The battery of a counterbalanced truck needs a seat that also counts as ballast, so weight is welcome wherever there is room. The battery is 580 wide and 296 deep, weighs 245 kg and is lowered by hoist. It stands on a flat slab and must not slide when the truck brakes.

Datum: truck's middle, and the rear face of the front bulkhead.

- Battery: front face 40 behind the datum.
- Four M12 bolts come down through the seat at x = ±350, 66 and 446 back.
- Side walls at x = ±388; rear wall 527 back.
- The seat is also lowered past a ledge for the lid, which reaches 12.7 back from the datum between x = ±365.
- The seat is lowered past two lid angles, 40 wide, centred 223.5 back and reaching in to x = ±324, and past two tabs, 361 to 367 back, reaching in to ±363.
- A partition begins 39 above the slab.
- Two upright guides, 310 wide, will be welded on at the battery's ends.

We build 300 a year.

A folded sheet tray would hold the battery but add little weight. I use one slab of 38.1 mm S235, plasma-cut, which just passes under the partition and weighs about 55 kg.

The battery's foot drops into an opening 588 x 304 mm, 4 mm clear on every side, and stands on the slab below. Its lower edges are bevelled by 10 mm, so the upper 28 mm of the plate stop it from sliding. At the front the opening is cut away between x = ±244, where only 22 mm of plate would remain. Two corner lips, 50 mm long, hold the battery there.

Notches in the sides, 60 mm and 29 mm deep, let the slab pass the lid angles and tabs on its way down, and give a sling a hold. The web between the deeper notch and the opening is still 26 mm wide. Four 13.5 mm holes take the bolts; they are drilled, because plasma cuts no true hole so much narrower than the plate is thick. Every feature goes through the plate, so nothing needs milling.

CAD program (CadQuery, mm):

```python
"""Battery tray. The top slab of the ballast; the battery's foot stands in its pocket.

x = 0 is the truck's middle, and y runs to the rear; the rear face of the front bulkhead lies at y = 254.05 (BAY_Y). z = 0 is the slab's underside.
"""

import cadquery as cq

T6 = 6.35
T19 = 19.05
T38 = 38.1
CLEAR = {3: 3.4, 4: 4.5, 5: 5.5, 6: 6.6, 8: 9, 10: 11, 12: 13.5, 16: 17.5}
SIDES = (1, -1)
BODY_X = 395
FRONT_Y, BACK_Y = 235, 800
BAY_Y, WALL_Y = FRONT_Y + T19, BACK_Y - T19
LID_Y = BAY_Y + 1.5
TRAYS = [((308, 222), (78, 56, 14)), ((290, 310), (62, 62, 31)), ((175, 310), (90, 60, 14))]  # hollows in the truck's lid: middle, and size of floor; the lid is screwed to its angles in the first
LID_SCREW_X, LID_SCREW_Y = 334, TRAYS[0][0][1]
PARTITION_Y = 612
TAB_W = 25.4
FLOOR_WEIGHT_Y = BAY_Y + 14
FLOOR_BOLT_X = 350
FLOOR_BOLT_YS = (320, 700)
BATTERY_W = 580
BATTERY_D = 296
BATTERY_OFF = 40
BATTERY_PLAY = 4
BATTERY_GUIDE_W = 40
BATTERY_Y = BAY_Y + BATTERY_OFF  # clear of the mast, so that it hoists straight up

FLOOR_BOLTS = [(s * FLOOR_BOLT_X, y) for s in SIDES for y in FLOOR_BOLT_YS]
TAB_X = BODY_X - T6 - TAB_W / 2
LID_BRACKET_IN = LID_SCREW_X - 10
POCKET_X, POCKET_Y, POCKET_HALF = BATTERY_W / 2 + BATTERY_PLAY, BATTERY_Y + BATTERY_D / 2, BATTERY_D / 2 + BATTERY_PLAY


def slab_side():
    """The notches pass the lid's brackets and the partition's tabs, and take the sling."""
    x, notches = BODY_X - 15, ((LID_BRACKET_IN - 4, LID_Y + LID_SCREW_Y, 30), (TAB_X - TAB_W, PARTITION_Y + T6, 22))
    side = [c for deep, y, half in notches for c in ((x, y - half, 10), (deep, y - half, 12), (deep, y + half, 12), (x, y + half, 10))]
    return (x, FLOOR_WEIGHT_Y, 15), *side, (x, WALL_Y - 8, 50)


front, stop = POCKET_Y - POCKET_HALF, POCKET_X - BATTERY_GUIDE_W - 10

# corners (x, y, radius) of the right half
corners = [
    (POCKET_X, POCKET_Y + POCKET_HALF, 3),
    (POCKET_X, front, 3),
    (stop, front, 5),
    (stop, FLOOR_WEIGHT_Y, 5),
    *slab_side(),
]
middle = [(0, WALL_Y - 8), (0, POCKET_Y + POCKET_HALF)]

half_slab = cq.Workplane("XY").polyline([c[:2] for c in corners] + middle).close().extrude(T38)
for x, y, radius in corners:
    half_slab = half_slab.edges("|Z").edges(cq.selectors.NearestToPointSelector((x, y, T38 / 2))).fillet(radius)

result = (
    half_slab.mirror("YZ", union=True)
    .faces(">Z")
    .workplane(origin=(0, 0, T38))
    .pushPoints(FLOOR_BOLTS)
    .hole(CLEAR[12])
)
```
